Rented machines get dragged by their cables. Where two 4.8 mm leads leave an actuator's motor cover, this piece must close the opening and take a 50 N rearward pull before it reaches the connections. Heights are from the motor's axis, depths forward from the belt housing's front face. The leads lie 6.8 mm apart at 25.6 mm height. The cover's tunnel round them is 20.5 mm wide at 23 mm height, narrows to 17.1 mm at its roof at 29.3 mm, and is cut off at the rear by a slope leaning 40 degrees forward, from 0.6 mm depth at 23 mm height. The motor's flange, 42 mm square, stands 3 mm off the housing, whose 2.5 mm wall has two 3 mm holes, 9 mm apart, at 18.3 mm height. Between the motor's corner pads 17 mm of width is free, down to 15 mm height. The leads already carry plugs, so they cannot be threaded through. 4,000 a year.

TPE grips the leads and moulds in one shot. The block fills the tunnel with 0.05 mm of play and follows its slope. Its 4.3 mm bores squeeze the 4.8 mm leads, and 0.5 mm slits above them let the leads be pressed in from the top, plugs and all. With the cover off, their soft lips can be spread to let a lead in; the tunnel then keeps them from gaping. Under its roof just over 1 mm of height stays open above each lead, but only as wide as the slit. Slits of 3 mm would take the leads more easily, but would let a 1 mm wire in; at 0.5 mm they keep it out.

The pull needs a path into metal. A tongue of 11 x 1.1 mm runs 6 mm forward under the leads, which are tied to it with a cable tie. From the block a foot reaches down behind the motor's flange. It is 3 mm thick, so the motor traps it against the housing, and two pegs in the housing's holes keep it from slipping out.

The leads lie 4.6 mm above the motor's flange, so 50 N bends the 15.4 mm wide foot with up to 50 × 4.6 / (15.4 × 3² / 6) = 10 MPa. That is a lot for a soft material, so the pull is to be tested.

The part in CadQuery (millimetres):

```python
"""Grommet. Closes the ridge round the leads and anchors them: they are tied to its tongue, and the motor traps its pegged foot against the belt box."""

import math
import cadquery as cq

AXIS_Z = 30.8
BELT_CENTRES = 45
MOTOR_Z = AXIS_Z + BELT_CENTRES
BOX_W = 46
BOX_FLOOR = 2.5
PAD_T = 3
PEG_D, PEG_PITCH, PEG_UP = 3, 9, 18.3  # for the grommet
LEAD_PITCH = 6.8
LEAD_Z = 101.4
HOOD_WALL = 1.2
HOOD_DRAFT = 0.5
RIDGE_H, RIDGE_W, RIDGE_R, RIDGE_LEAN, RIDGE_TAIL, RIDGE_TAIL_GAP = 7.5, 23, 2, 15, 40, 0.6
GROMMET_L, GROMMET_BORE, GROMMET_SLIT, GROMMET_UP = 11, 4.3, 0.5, 21.3  # the slits keep out a 1 mm wire
GROMMET_FOOT, TONGUE, TONGUE_UP = (15.4, 5.6), (11, 1.1, 6), 22.2


def tan(degrees):
    return math.tan(math.radians(degrees))


PEGS = [(side * PEG_PITCH / 2, PEG_UP) for side in (-1, 1)]


def ridge_body(inset, length):
    """The ridge over the leads, or with an inset the tunnel inside it."""
    top, foot = BOX_W / 2 + RIDGE_H - inset, BOX_W / 2 - 3
    half = lambda y: RIDGE_W / 2 - inset / math.cos(math.radians(RIDGE_LEAN)) - (y - BOX_W / 2) * tan(RIDGE_LEAN)
    return (
        cq.Workplane("XY")
        .polyline([(-half(foot), foot), (half(foot), foot), (half(top), top), (-half(top), top)])
        .close()
        .extrude(-length, taper=HOOD_DRAFT)
        .faces(">Y")
        .edges("not(<Z or >Z)")
        .fillet(RIDGE_R - inset)
    )


tunnel = ridge_body(HOOD_WALL + 0.05, GROMMET_L)

# side view, with the ridge's sloping rear end, where the leads come out
ridge_top = BOX_W / 2 + RIDGE_H
grommet = (
    cq.Workplane("YZ")
    .polyline([
        (GROMMET_UP, -GROMMET_L),
        (GROMMET_UP, 0),
        (BOX_W / 2 - RIDGE_TAIL_GAP / tan(RIDGE_TAIL), 0),
        (ridge_top, -RIDGE_TAIL_GAP - RIDGE_H * tan(RIDGE_TAIL)),
        (ridge_top, -GROMMET_L),
    ])
    .close()
    .extrude(RIDGE_W / 2, both=True)
    .intersect(tunnel)
)

# bores for the leads, slit open to the top
lead_up = LEAD_Z - MOTOR_Z
bores = (
    cq.Workplane("XY")
    .pushPoints([(side * LEAD_PITCH / 2, lead_up) for side in (-1, 1)])
    .circle(GROMMET_BORE / 2)
    .extrude(-GROMMET_L)
)
slits = (
    cq.Workplane("XY")
    .pushPoints([(side * LEAD_PITCH / 2, lead_up + RIDGE_H / 2) for side in (-1, 1)])
    .rect(GROMMET_SLIT, RIDGE_H)
    .extrude(-GROMMET_L)
)
grommet = grommet.cut(bores).cut(slits)

foot = (
    cq.Workplane("XY")
    .box(*GROMMET_FOOT, PAD_T, centered=(True, False, False))
    .translate((0, GROMMET_UP - GROMMET_FOOT[1], -PAD_T))
)
peg = cq.Solid.makeCone(PEG_D / 2, PEG_D / 2 - 0.15, BOX_FLOOR)
pegs = cq.Workplane("XY").pushPoints(PEGS).eachpoint(lambda loc: peg.moved(loc))
tongue = (
    cq.Workplane("XY")
    .box(*TONGUE, centered=(True, False, False))
    .translate((0, TONGUE_UP, -GROMMET_L - TONGUE[2]))
)

result = grommet.union(foot).union(pegs).union(tongue)
```
